We need the link between shoulder and elbow of a 5 kg arm; the axes are 448 apart. Sideways sizes are from the middle.

Shoulder: it turns in a gap 104 wide, whose floor is 100 from the axis. The drive's flange seats 45 left, with a 112 spigot and 12 M6 on 125; its gear is 138 across. Its motor, 105 over the corners, sticks out to the right. A sleeve, 120 outside and 106 inside, seats 45 right on 12 M3.

Elbow: a housing 142 wide turns between two ears and needs a radius of 105. Left, a plate seats 104 out, with a 110 spigot and 12 M4 on 121. Right, a 100 x 115 x 8 seal begins 75.5 out. From square to the link, the housing folds 70 degrees down in front, and 200 up and over to the back. Folded down in front, a 123 mm neck must clear the link; with the housing square to the link, the neck's axis is 42 above the elbow's.

Two cables, 10 and 5 mm, run up inside. Heights from here on are from the shoulder's axis. A cover seats 104 out on each ear, from 292 up, on four M4: two at 306 up, 33 to front and back, and two at 390 up, 58 to front and back. Under the right cover an encoder board sits on four M3, 48 x 68 apart, about 349 up. At the arm's zero a 6 mm pin goes through the right side of each joint, 84 above the shoulder's axis and 70 above the elbow's. Peak torque is 450 N m at the shoulder, 200 at the elbow. 60 a year.

From solid, this link would start as a block of about 80 kg, so it's a sand casting in A356 round one core, which also makes the cable duct. Hub and fork are milled from both sides.

The hub is 100 wide with a radius of 95, so it has 2 mm at each side and 5 at the floor. A 106 bore lets the motor out to the right.

The waist is about 100 x 90 with 6 mm walls. Taken with square corners, its section modulus is 58,000 mm³, so 450 N m gives about 8 N/mm²; the rounded corners raise that a little. So strength doesn't set the size.

The elbow's gap is 146 wide and its floor comes no nearer than 109 to the axis. A scoop of 144 mm diameter in the floor takes the folded neck. The ears have 8 mm inner and 10 mm outer walls, and room between them for the cables.

The model, in build123d:

```python
"""Lower arm. X runs up from the shoulder's axis to the elbow's, Y to the right and Z to the back; the origin is on the shoulder's axis, in the middle."""

import math
from bisect import bisect
from collections import namedtuple
from functools import cache
from itertools import accumulate
from build123d import *

LOWER_ARM = 448
WALL = 6
DRAFT = math.tan(math.radians(1.5))
LOOSE_PILOT = 0.12
LEAD_IN = 0.5
LOWER_ROWS = [(-95, -50, 50, -95, 95, 9, 0), (2, -50, 50, -95, 95, 9, 0), (40, -50, 50, -86, 89, 8, 0), (70, -50, 50, -63, 81, 7, 0), (88, -50, 50, -35, 77, 5, 0),
              (106, -50, 50, -16, 75, 4, 0), (160, -50, 50, -15, 74, 4, 0), (200, -51, 51, -23, 72, 4, 0), (216, -56, 56, -27, 71, 4, 0), (236, -76, 76, -32, 70, 4, 0),
              (256, -105, 105, -37, 70, 4.5, 0), (276, -123, 123, -42, 70, 5, 0), (305, -128, 128, -51, 72, 6, 0), (345, -128, 128, -64, 75, 7, 0),
              (400, -128, 128, -77, 79, 7, 0), (446, -128, 128, -82, 82, 7, 0), (530, -128, 128, -82, 82, 7, 0)]
LOWER_ENDS = dict(start=(95, "y"), end=(82, "y"))
Gear = namedtuple("Gear", "size flange nose nose_len flange_t circle count screw spigot boss out_circle out_count out_screw out_depth bore shaft")
GEAR_2 = Gear(32, 138, 113, 28, 14, 125, 12, 6, 96, 80, 55, 8, 8, 14, 0, 19)
GEAR_5 = Gear(17, 76, 60, 17, 8, 68, 6, 3, 0, 38, 26, 6, 4, 7, 0, 8)  # flat, with its own input shaft
Motor = namedtuple("Motor", "side circle screw pilot shaft shaft_len stator brake encoder rotor bore socket socket_at socket_turn end_screw")
MOTOR_2 = Motor(80, 90, 5, 70, 19, 35, 78, 32, 22, 48, 0, (10, 24, 54), 56, 90, 6)  # the shoulder's motor; its sockets look back
Drive = namedtuple("Drive", "gear motor rim hub hub_len")
DRIVE_2 = Drive(GEAR_2, MOTOR_2, 12, 112, 14)
Fork = namedtuple("Fork", "axis slot floor face cover bore plate circle count screw sleeve cover_screws")
SHOULDER = Fork(0, 52, -100, 100, -96, 140, 166, 154, 12, 5, 120, [(x, z) for x in (-54.5, 54.5) for z in (-54.5, 54.5)])
ELBOW = Fork(LOWER_ARM, 73, LOWER_ARM - 109, 104, 292, 110, 132, 121, 12, 4, 100, [(x, s * z) for x, z in ((306, 33), (390, 58)) for s in (-1, 1)])
EAR_WALL = 8
FACE_WALL = 10
PLATE_SPIGOT = 4
PLATE_RECESS = 3
Seat = namedtuple("Seat", "ring width floor bore way_in boss setting sleeve_bore sleeve_from sleeve_len count screw_len sunk")
SHOULDER_SEAT, ELBOW_SEAL = Seat(150, 16, 55.5, 143, 154, 162, 84, 106, 45, 28, 12, 35, 0), Seat(115, 8, 75.5, 110, 126, 124, 70, 83, 66, 17.5, 4, 20, 3.5)
SLEEVE_LEDGE = 11
GLUE_PLAY, SEAT_LEAD, SWING_COVER_SCREWS = 0.08, 1, 119  # the play of a glued ring; a seat's lead-in; screws of a cover on the link below, not on this one
SETTING_PIN = 6
HUB_WALLS = (-31, 37, 80)  # inner faces of the hub's two side walls, and how far up they reach
CROTCH_SLOPES, SCOOP = (0.62, 0.42), (144, 32)  # the elbow fork's floor, front and back; the scoop's diameter and its angle to the arm
BOARD_AT = 349
BOARD_HOLES = (48, 68)


def loft_section(x, y0, y1, z0, z1, n, mid, slope):
    """The outline across X at x: y0 to y1 wide at height mid, z0 to z1 high. n: 2 an ellipse, 6 nearly square. Both halves lean in from mid by slope, the draft."""
    y, half, edges = (y0 + y1) / 2, (y1 - y0) / 2, []
    for high in (z1 - mid, z0 - mid):
        lean = min(slope * abs(high), 0.6 * half)
        turns = [k * math.pi / 400 for k in range(401)]
        rise = [abs(math.sin(t)) ** (2 / n) if 0 < k < 400 else 0 for k, t in enumerate(turns)]
        fine = [(y + (half - lean * r) * math.copysign(abs(math.cos(t)) ** (2 / n), math.cos(t)), mid + high * r) for t, r in zip(turns, rise)]
        run = [0, *accumulate(math.dist(a, b) for a, b in zip(fine, fine[1:]))]
        spots = [(bisect(run, s := run[-1] * k / 12) - 1, s) for k in range(1, 12)]
        points = [fine[0], *([a + (b - a) * (s - run[i]) / (run[i + 1] - run[i]) for a, b in zip(fine[i], fine[i + 1])] for i, s in spots), fine[-1]]
        ways = [Vector(0, -lean, way * high).normalized() * (run[-1] / 12) for way in (1, -1)]
        edges.append(Edge.make_spline([Vector(x, *p) for p in points], ways, parameters=list(range(13)), scale=False))
    return Wire(edges)


def barrel_rows(row, depth, about):
    """Rows that close an end over depth, as a barrel about "y" or "z"."""
    x, y0, y1, z0, z1, n, mid = row
    y, out = (y0 + y1) / 2, []
    for f in (0.12, 0.2, 0.3, 0.4, 0.5, 0.6, 0.7, 0.8, 0.87, 0.93, 0.97, 0.99, 1):
        rim = (1 - (1 - f * f) ** (n / 2)) ** (1 / n)
        fy, fz = (rim, f) if about == "y" else (f, rim)
        out.append((x + depth * (1 - math.sqrt(1 - f * f)), y + (y0 - y) * fy, y + (y1 - y) * fy, mid + (z0 - mid) * fz, mid + (z1 - mid) * fz, n, mid))
    return out


def even_rows(rows):
    """Rows at even steps, on curves that pass through the given ones and never overshoot them."""
    steps = [math.hypot(b[0] - a[0], max(abs(v - u) for u, v in zip(a[1:5], b[1:5]))) for a, b in zip(rows, rows[1:])]
    rates = [[(v - u) / h for u, v in zip(a, b)] for a, b, h in zip(rows, rows[1:], steps)]
    slopes = [rates[0], *([2 * p * q / (p + q) if p * q > 0 else 0 for p, q in zip(a, b)] for a, b in zip(rates, rates[1:])), rates[-1]]
    out, count = [], min(max(round(sum(steps) / 15), 12), 48)
    for i in range(count):
        s, k = i * sum(steps) / (count - 1), 0
        while k < len(steps) - 1 and s > steps[k]:
            s, k = s - steps[k], k + 1
        t, h = s / steps[k], steps[k]
        out.append([(1 + 2 * t) * (1 - t) ** 2 * a + t * (1 - t) ** 2 * h * p + t * t * (3 - 2 * t) * b + t * t * (t - 1) * h * q for a, b, p, q in zip(rows[k], rows[k + 1], slopes[k], slopes[k + 1])])
    return out


def body(rows, wall=0, start=None, end=None):
    """A smooth solid along X through the rows; with a wall, the room inside it. start, end: (radius, "y" or "z") closes that end as a barrel."""
    def slope(k, i):
        a, b = rows[max(k - 1, 0)], rows[min(k + 1, len(rows) - 1)]
        return (b[i] - a[i]) / (b[0] - a[0])

    laid = [(r[0], *(r[i] + wall * math.hypot(1, slope(k, i)) * (1 if i % 2 else -1) for i in range(1, 5)), *r[5:]) for k, r in enumerate(rows)]
    for way, how in ((1, start), (-1, end)):
        first, *rest = laid[::way]
        first = (first[0] + way * (wall if how else -bool(wall)), *first[1:])
        laid = ((barrel_rows(first, way * (how[0] - wall), how[1]) if how else [first]) + rest)[::way]
    laid = even_rows(laid)
    near = [(laid[max(k - 1, 0)], laid[min(k + 1, len(laid) - 1)]) for k in range(len(laid))]
    steep = [min(math.hypot(1, max(abs(b[1] - a[1]), abs(b[2] - a[2])) / (b[0] - a[0])), 4) for a, b in near]
    return Solid.make_loft([loft_section(*r, DRAFT * s) for r, s in zip(laid, steep)])


def wedge(x0, x1, y0, y1, taper=DRAFT, front=None, back=None, reach=140):
    """A block along the pull that grows by taper to both sides of the parting. front and back: the slope of its x0 face below and above it."""
    def outline(z, fall):
        grow = taper * abs(z)
        low = x0 - (grow if fall is None else fall * abs(z))
        return Wire.make_polygon([(low, y0 - grow, z), (x1 + grow, y0 - grow, z), (x1 + grow, y1 + grow, z), (low, y1 + grow, z)])

    return Solid.make_loft([outline(-reach, front), outline(0, None), outline(reach, back)], ruled=True)


def block(x0, x1, y0, y1, z0=-200, z1=200):
    """A block between the given faces."""
    (x0, x1), (y0, y1), (z0, z1) = sorted((x0, x1)), sorted((y0, y1)), sorted((z0, z1))
    return Solid.make_box(x1 - x0, y1 - y0, z1 - z0, Plane((x0, y0, z0)))


def rod(diameter, start, end):
    """A round bar from one point to another."""
    along = Vector(end) - Vector(start)
    return Solid.make_cylinder(diameter / 2, along.length, Plane(start, z_dir=along))


PITCH = {3: 0.5, 4: 0.7, 5: 0.8, 6: 1, 8: 1.25, 10: 1.5, 12: 1.75}
DRILL_POINT = 0.5 / math.tan(math.radians(70))  # height of a 140 degree point, in diameters
CUT, KEEP = Mode.SUBTRACT, Mode.INTERSECT


def pose(origin, z=(0, 0, 1), x=None):
    """A place with its z and x axes along the given directions."""
    return Location(Plane(origin, x_dir=x or ((0, 1, 0) if abs(z[0]) > 0.9 else (1, 0, 0)), z_dir=z))


def ring(diameter, count, first=0):
    """Points evenly spaced on a circle."""
    return on_circle(diameter, [first + 360 * k / count for k in range(count)])


def on_circle(diameter, angles):
    return [(diameter / 2 * math.cos(math.radians(a)), diameter / 2 * math.sin(math.radians(a))) for a in angles]


def corners(width, height):
    return [(a * width / 2, b * height / 2) for a in (-1, 1) for b in (-1, 1)]


def chamfered(points):
    """The corner points of an outline; a third number breaks that corner by so much."""
    out = []
    for before, (*here, size), after in zip(points[-1:] + points, [(*p, 0)[:3] for p in points], points[1:] + points[:1]):
        for other in (before[:2], after[:2]) if size else (None,):
            out.append(tuple(h + (o - h) * size / math.dist(here, other) for h, o in zip(here, other)) if other else tuple(here))
    return out


def half_section(points):
    """The face that is revolved about z, from (diameter, z) corners."""
    return Face(Wire.make_polygon([(r, 0, z) for r, z in chamfered([(p[0] / 2, *p[1:]) for p in points])]))


def round_tool(points):
    return Solid.revolve(half_section(points), 360, Axis.Z)


def hole(diameter, depth, above=0):
    """A flat-ended hole from z = 0 down."""
    return round_tool([(0, above), (diameter, above), (diameter, -depth), (0, -depth)])


def tapped(size, depth):
    """A blind thread: the tap drill goes three pitches deeper."""
    core, floor = size - PITCH[size], -depth - 3 * PITCH[size]
    return round_tool([(0, 0), (size, 0), (size, -depth), (core, -depth), (core, floor), (0, floor - core * DRILL_POINT)])


def seated(diameter, depth, lead=LEAD_IN):
    """A bore from z = 0 down, with a lead-in."""
    return round_tool([(0, 0), (diameter + 2 * lead, 0), (diameter, -lead), (diameter, -depth), (0, -depth)])


def pattern(tool, spots=((0, 0),), at=Location()):
    """Copies of a cutter at the spots of a plane."""
    return [tool.moved(at * Pos(*spot)) for spot in spots]


def gear_screw_spots(g):
    return ring(g.circle, g.count, 0 if g is GEAR_5 else 180 / g.count)


def side_of(sign, y, x=0):
    """A plane across a fork's axis at Y = sign * y, looking outward."""
    return pose((x, sign * y, 0), (0, sign, 0), (1, 0, 0))


def across(sign, spots):
    """Spots given as (X, Z), in the plane of side_of."""
    return [(x, -sign * z) for x, z in spots]


def drive_depth(d):
    """From the output face to the drive's seat in its link."""
    return d.gear.nose_len + d.gear.flange_t + d.rim


def output_face(fork):
    return fork.face - PLATE_SPIGOT + PLATE_RECESS


def plate_spots(fork):
    return ring(fork.circle, fork.count, 0 if fork is SHOULDER else 15)


def cover_room(fork, sign, inset=0):
    return block(fork.cover + inset, fork.axis + 150, sign * fork.face, sign * 200)


def behind_faces(fork):
    """What the core leaves out so that walls stand behind the covers."""
    return [wedge(fork.cover - WALL, fork.axis + 150, *sorted((s * (fork.face - FACE_WALL), s * 200)), DRAFT) for s in (-1, 1)]


def cover_spots(fork, sign):
    return across(sign, corners(SWING_COVER_SCREWS, SWING_COVER_SCREWS) if fork is SHOULDER and sign > 0 else fork.cover_screws)


def seat_boss(fork, seat):
    """What the core leaves out so that the right ear's inner wall holds the whole ring."""
    with BuildPart() as boss:
        add(rod(seat.boss, (fork.axis, fork.slot, 0), (fork.axis, fork.face, 0)))
        add(wedge(fork.axis - 100, fork.axis + 100, 0, seat.floor + seat.width + 2), mode=KEEP)
    return boss.part


def ring_seat(seat):
    """The elbow's seal is pressed in. Only a bearing in the link below is glued, and gets play."""
    return seat.ring + GLUE_PLAY * (seat is SHOULDER_SEAT)


def ear_cuts(fork, seat):
    """Cover seats, the ears' bores with their lead-ins, the setting hole, and the threads for output plate and covers."""
    top, right = seat.floor + seat.width, side_of(1, 0, fork.axis)
    cuts = [cover_room(fork, s) for s in (-1, 1)] + pattern(seated(fork.bore, fork.face), at=side_of(-1, fork.face, fork.axis))
    cuts += pattern(round_tool([(0, 0), (seat.bore, 0), (seat.bore, seat.floor), (ring_seat(seat), seat.floor), (ring_seat(seat), top - SEAT_LEAD), (ring_seat(seat) + 2 * SEAT_LEAD, top), (seat.way_in, top), (seat.way_in, 200), (0, 200)]), at=right)
    threads = pattern(hole(fork.screw, FACE_WALL + 5.5), plate_spots(fork), side_of(-1, fork.face, fork.axis)) + pattern(hole(SETTING_PIN, -fork.slot + 2, fork.face), [(seat.setting, 0)], right)
    for sign in (1,) if fork is SHOULDER else (-1, 1):
        threads += pattern(tapped(4, FACE_WALL + 3), cover_spots(fork, sign), side_of(sign, fork.face))
    return cuts, threads


def sleeve_spots(fork, seat):
    return ring((fork.sleeve + seat.sleeve_bore) / 2, seat.count, 180 / seat.count)


def sleeve_seat(fork, seat, at):
    """In the inner link, about z, from the joint's middle: a bore with a ledge that the sleeve is screwed to."""
    ledge, bore = seat.sleeve_bore, fork.sleeve + LOOSE_PILOT
    steps = round_tool([(0, seat.sleeve_from - 20), (ledge, seat.sleeve_from - 20), (ledge, seat.sleeve_from), (bore, seat.sleeve_from), (bore, fork.slot + 8), (0, fork.slot + 8)])
    return pattern(steps, at=at), pattern(hole(3, SLEEVE_LEDGE), sleeve_spots(fork, seat), at * Pos(0, 0, seat.sleeve_from))


@cache
def skin(rows, **ends):
    return body(rows, **ends)


HUB_SEAT = output_face(SHOULDER) - drive_depth(DRIVE_2)


def elbow_gap(grow=0):
    """The fork's gap with its ridged floor, and the scoop that takes the folded forearm."""
    diameter, angle = SCOOP
    s, c = math.sin(math.radians(angle)), math.cos(math.radians(angle))
    start = Vector(ELBOW.floor - 2 + s * diameter / 2, 0, -c * diameter / 2) + Vector(c, 0, s) * 20
    return [wedge(ELBOW.floor - 1.15 * grow, 600, -ELBOW.slot - grow * EAR_WALL / WALL, ELBOW.slot + grow * EAR_WALL / WALL, DRAFT, *CROTCH_SLOPES), rod(diameter + 2 * grow, start, start - Vector(c, 0, s) * 200)]


@cache
def lower_arm_outside():
    with BuildPart() as outside:
        add(skin(tuple(LOWER_ROWS), **LOWER_ENDS))
        for cut in elbow_gap():
            add(cut, mode=CUT)
    return outside.part


@cache
def lower_arm_room():
    left, right, top = HUB_WALLS
    with BuildPart() as room:
        add(body(LOWER_ROWS, WALL, **LOWER_ENDS))
        for cut in elbow_gap(WALL) + behind_faces(ELBOW) + [wedge(-120, top, -100, left), wedge(-120, top, right, 100), seat_boss(ELBOW, ELBOW_SEAL)]:
            add(cut, mode=CUT)
    return room.part


@cache
def make_lower_arm():
    cuts, threads = ear_cuts(ELBOW, ELBOW_SEAL)
    seat, (steps, sleeve_threads) = side_of(-1, HUB_SEAT), sleeve_seat(SHOULDER, SHOULDER_SEAT, side_of(1, 0))
    with BuildPart() as arm:
        add(lower_arm_outside())
        add(lower_arm_room(), mode=CUT)
        for cut in cuts + pattern(seated(DRIVE_2.hub, 24), at=seat) + steps + pattern(hole(GEAR_2.flange + 2, 0, 20), at=seat):
            add(cut, mode=CUT)
        add(threads + sleeve_threads + pattern(hole(GEAR_2.screw, 18), gear_screw_spots(GEAR_2), seat), mode=CUT)
        add(pattern(tapped(3, FACE_WALL + 2), corners(*BOARD_HOLES), side_of(1, ELBOW.face, BOARD_AT)), mode=CUT)
        add(rod(SETTING_PIN, (SHOULDER_SEAT.setting, HUB_WALLS[1] - 2, 0), (SHOULDER_SEAT.setting, SHOULDER.slot, 0)), mode=CUT)
    return arm.part


result = make_lower_arm()
```
